This wall closes the front of a small indoor robot's tub of 1.2 mm steel and carries the deck's front edge. Datum: its outer face, the robot's middle plane, and height above ground.

- Tub: side walls' inner faces at ±124.8 mm, floor's top at 29.2; top ledges reach in to ±114.
- Deck: underside at 116.8; four M4 screws from above, 9.5 behind the face, at ±45 and ±107.
- Yoke under the deck: lugs 18 wide at ±89, starting 8.5 behind the face; its bar starts at 18.
- Range finder: looks out through two 7 mm lenses at ±10, 95 high.
- Bumpers: M3 screws from outside at ±33.5, 69 and 109 high, the upper two threaded into a bracket behind the wall. M3 screws from inside at ±108, 89 and 109 high; the bumpers' threads scatter 1 mm sideways.
- Loads: 30 N from the deck, or about 80 N when a van knocks it; a bump of 13 kg at 0.6 m/s.
- 200 a year.

The tub is 1.2 mm steel, so the wall is too: DC01, laser-cut, folded on four sides and spot-welded in. The side and bottom flanges are 12 mm deep to take the welds.

The top flange is the shelf for the deck. It is 17 mm deep, which holds the M4 captive nuts at 9.5 mm and stops 1 mm short of the yoke's bar. It spans ±113.5 mm, between the tub's ledges. Two notches, 22 mm wide and starting 7.5 mm behind the face, let the yoke's lugs up against the deck.

Each bumper hole follows from where its thread lies. The lower holes at ±33.5 take captive nuts; the upper ones are 3.4 mm clearance holes, since the bracket behind has the threads. At ±108 the holes are slots, 2 mm longer than wide, to take up the bumpers' scatter. Two 9 mm windows leave 1 mm round the range finder's lenses.

The model, in CadQuery:

```python
"""Front wall."""

import cadquery as cq

SIDES = (-1, 1)  # left, right
SHEET = 1.2  # chassis and brackets
CLEAR = {3: 3.4, 4: 4.5, 5: 5.5, 6: 6.6}  # clearance holes, ISO 273
SLOT_PLAY = 2  # a screw slot is so much longer than wide, for the scatter of bends
CLINCH = {3: (4.2, 6.3, 1.5), 4: (5.4, 7.9, 2), 6: (8.7, 11, 4)}  # self-clinching nuts: hole, body, height
FRONT = -40
HALF = 126
BELLY, DECK = 28, 118  # underside and top
FLOOR, RIM, INNER = BELLY + SHEET, DECK - SHEET, HALF - SHEET
LEDGE = 12  # the tub's top flanges and the walls' weld flanges
SHELF = 17  # the walls' top flanges, which carry the deck
SHELF_HALF = HALF - LEDGE - 0.5
DECK_EDGE = 9.5
FRONT_DECK_SCREWS = (-107, -45, 45, 107)
EYE_D, EYE_PITCH, EYE_Z = 9, 20, 95  # the range finder's two windows
BUMPER_H = 58
BUMPER_Z = DECK - BUMPER_H / 2
BUMPER_SCREW_Y, BUMPER_NUT_Y, BUMPER_SCREW_PITCH = 33.5, 108, 40
BUMPER_SCREW_Z = (BUMPER_Z - BUMPER_SCREW_PITCH / 2, BUMPER_Z + BUMPER_SCREW_PITCH / 2)
BUMPER_NUT_Z = (BUMPER_Z, BUMPER_SCREW_Z[1])  # the screws from inside, high enough for a driver to pass over the wheels' motors and bearings
POST_X = -24
POST_Y = 89
YOKE_LUG = (15, 18)

BEND = 2 * SHEET  # outer bend radius
MID = (FLOOR + RIM) / 2
WIDTH, HEIGHT = 2 * (INNER - BEND), RIM - FLOOR - 2 * BEND  # the web between its bends


def lip(origin, out, depth, length):
    """A lip folded up at an edge of the web, with its bend. Origin: middle of the edge; out: away from the web."""
    return (
        cq.Workplane(cq.Plane(origin, (*out, 0), (out[1], -out[0], 0)))
        .moveTo(-BEND - SHEET, 0)
        .lineTo(-BEND, 0)
        .tangentArcPoint((0, BEND), relative=False)
        .lineTo(0, depth)
        .lineTo(-SHEET, depth)
        .lineTo(-SHEET, BEND)
        .tangentArcPoint((-BEND, SHEET), relative=False)
        .lineTo(-BEND - SHEET, SHEET)
        .close()
        .extrude(length / 2, both=True)
    )


# The wall lies on its outer face: x across the robot, y up, flanges inward along z.
wall = (
    cq.Workplane("XY")
    .moveTo(0, MID)
    .rect(WIDTH, HEIGHT)
    .extrude(SHEET)
    .union(lip((-INNER, MID, 0), (-1, 0), LEDGE, HEIGHT))
    .union(lip((INNER, MID, 0), (1, 0), LEDGE, HEIGHT))
    .union(lip((0, RIM, 0), (0, 1), SHELF, 2 * SHELF_HALF))
    .union(lip((0, FLOOR, 0), (0, -1), LEDGE, WIDTH))
)

deck_holes = (
    cq.Workplane("XZ", origin=(0, RIM, 0))
    .pushPoints([(y, DECK_EDGE) for y in FRONT_DECK_SCREWS])
    .circle(CLINCH[4][0] / 2)
    .extrude(SHEET)
)
wall = wall.cut(deck_holes)

eyes = (
    cq.Workplane("XY")
    .pushPoints([(side * EYE_PITCH / 2, EYE_Z) for side in SIDES])
    .circle(EYE_D / 2)
    .extrude(SHEET)
)
wall = wall.cut(eyes)

for z, d in zip(BUMPER_SCREW_Z, (CLINCH[3][0], CLEAR[3])):  # the upper nuts sit in the sensor bracket
    screw_holes = (
        cq.Workplane("XY")
        .pushPoints([(side * BUMPER_SCREW_Y, z) for side in SIDES])
        .circle(d / 2)
        .extrude(SHEET)
    )
    wall = wall.cut(screw_holes)

slots = (
    cq.Workplane("XY")
    .pushPoints([(side * BUMPER_NUT_Y, z) for side in SIDES for z in BUMPER_NUT_Z])
    .slot2D(SLOT_PLAY + CLEAR[3], CLEAR[3])
    .extrude(SHEET)
)
wall = wall.cut(slots)

lug_room = (  # room for the yoke's lugs
    cq.Workplane("XZ", origin=(0, RIM, 0))
    .pushPoints([(side * POST_Y, POST_X - FRONT) for side in SIDES])
    .rect(YOKE_LUG[1] + 4, YOKE_LUG[0] + 2)
    .extrude(SHEET)
    .edges("|Y")
    .fillet(2)
)
wall = wall.cut(lug_room)

result = wall
```
